- Lower plate of an open frame that holds a steerable laser mirror in front of an optical table.
- It fixes under an upright back plate, 70 mm wide and 12 mm thick. Datum: that plate's front face and centreline.
- It holds the mirror frame's lower pivot, an upright steel pin 6 mm in diameter and 32 long, 105 mm ahead of the face and 12 mm to one side. The pin must stand firm while the mirror frame turns on it by hand.
- The mirror frame weighs under 0.5 kg and ends 0.2 mm above this plate.
- Nothing may stick up beside the mirror frame, where beams pass.
- Six a year.

The mirror's aim depends on the pin standing square, and the pin is held at one end only. So I make the plate 10 mm thick and press the pin through all of it, in a hole 0.03 mm under size. The other 22 mm stand up into the mirror frame.

The outline is a taper: full 70 mm width at the back plate, narrowing to a 16 mm radius round the pin. That follows the load from the pin to the screws, and leaves the space beside the mirror open.

Two M4 countersunk screws, 40 mm apart, come from below into the back plate's edge, with their heads flush. The weight is a few newtons, so strength is no question. I cut the outline from 6061 plate by laser and drill the holes in a jig, because the pin's place sets the mirror's axis. The pin's hole is drilled 5.8 mm and then reamed to 5.97, since a drill alone cuts too wide to grip the pin. The plate is anodised black against stray light.

CAD program (CadQuery, mm):

```python
"""Head sole, drawn upside down: z = 0 is its top face, which meets the back plate, and the screws' heads lie at z = 10. x = 0 is the back plate's front face, with the pin toward -x; y = 0 is its centreline."""

import math
import cadquery as cq

SIDES = (-1, 1)  # of the centreline
CLEAR = {3: 3.4, 4: 4.5, 5: 5.5, 6: 6.6, 8: 9, 10: 11, 12: 13.5}
SEAT = 0.01


def polar(r, angle, centre=(0, 0)):
    return centre[0] + r * math.cos(math.radians(angle)), centre[1] + r * math.sin(math.radians(angle))


BEAM_OFF = 12  # from the centreline to the pin
HEAD_T = 12
HEAD_W = 70
SOLE_T = 10
HEAD_SCREW = 20
PAN_REACH = 105
PAN_PIN = 6


def belt(*circles):
    """The outline of a belt round circles (x, y, radius), given anticlockwise."""
    pairs = list(zip(circles, circles[1:] + circles[:1]))
    out = [math.degrees(math.atan2(b[1] - a[1], b[0] - a[0]) - math.acos((a[2] - b[2]) / math.dist(a[:2], b[:2]))) for a, b in pairs]
    outline = cq.Workplane("XY").moveTo(*polar(circles[0][2], out[-1], circles[0]))
    for k, (a, b) in enumerate(pairs):
        middle = out[k - 1] + (out[k] - out[k - 1]) % 360 / 2
        outline = outline.threePointArc(polar(a[2], middle, a), polar(a[2], out[k], a)).lineTo(*polar(b[2], out[k], b))
    return outline.close()


thick = SOLE_T
hand = 1
screw = 4  # ISO 10642

result = (
    belt((-PAN_REACH, hand * BEAM_OFF, 16), (HEAD_T - 2, 2 - HEAD_W / 2, 2), (HEAD_T - 2, HEAD_W / 2 - 2, 2))
    .extrude(thick)
    .faces(">Z")
    .workplane(origin=(0, 0, 0))
    .pushPoints([(-PAN_REACH, hand * BEAM_OFF)])
    .hole(PAN_PIN - 3 * SEAT)
    .pushPoints([(HEAD_T / 2, side * HEAD_SCREW) for side in SIDES])
    .cskHole(CLEAR[screw], 2 * 1.12 * screw, 90)
)
```
